In an electric cylinder the servo motor sits between the foot joint and the screw, but its body mustn't carry the thrust. Four of these spacers lead the force round it.

- One end bears on the back of the motor's aluminium flange, round an 11 mm hole. The other bears on a steel foot plate with the same 11 mm hole.
- The motor's body reaches 320 behind the flange's back and must stay clear of the foot plate.
- Beside the body, each spacer has a flute of 15 mm radius round the hole's axis.
- An M10 stud enters 20 deep from the flange's end, tightened to about 30 kN. An M10 screw enters 17 deep from the other.
- Thrust per spacer: 5.2 kN at the motor's peak, 30 kN in a rare end-stop impact.
- 288 a year.

Hexagon bar does this with the least work: saw it, face both ends and tap them, and a spanner can hold it while the stud is tightened. The material is C45.

The size comes from the flute and the soft flange. Bar of 22 across flats measures 25.4 over its corners, so 2.3 mm stays free all round in the flute. Its end, less the 11 mm hole, bears on 324 mm². The stud's 30 kN then presses the aluminium with 93 N/mm². An end-stop impact can nearly double that for a moment, so the flange's seats should be looked at after one.

At 325 long it leaves 5 mm behind the motor. Buckling is no concern at this length: even with pinned ends it would take about 276 kN, and the steel yields before that. Each end is tapped 24 deep, which takes the 20 mm of stud with some to spare.

The model, in build123d:

```python
"""Post."""

from build123d import *

PITCH = {6: 1, 8: 1.25, 10: 1.5, 12: 1.75, 20: 2.5}
DRILL_PAST = 3  # pitches drilled beyond a blind thread
POST_AF, POST_L, POST_TAP = 22, 325, 24  # a post's end puts 93 N/mm2 on the motor's flange
DOWN = (Align.CENTER, Align.CENTER, Align.MAX)


def bore(d, depth):
    """A hole that goes down from each current location."""
    Cylinder(d / 2, depth, align=DOWN, mode=Mode.SUBTRACT)


def blind_thread(size, depth):
    bore(size, depth)
    bore(size - PITCH[size], depth + DRILL_PAST * PITCH[size])


with BuildPart() as post:
    with BuildSketch():
        RegularPolygon(POST_AF / 2, 6, major_radius=False)
    extrude(amount=POST_L)
    with Locations(Rot(180, 0, 0), Pos(0, 0, POST_L)):
        blind_thread(10, POST_TAP)

result = post.part
```
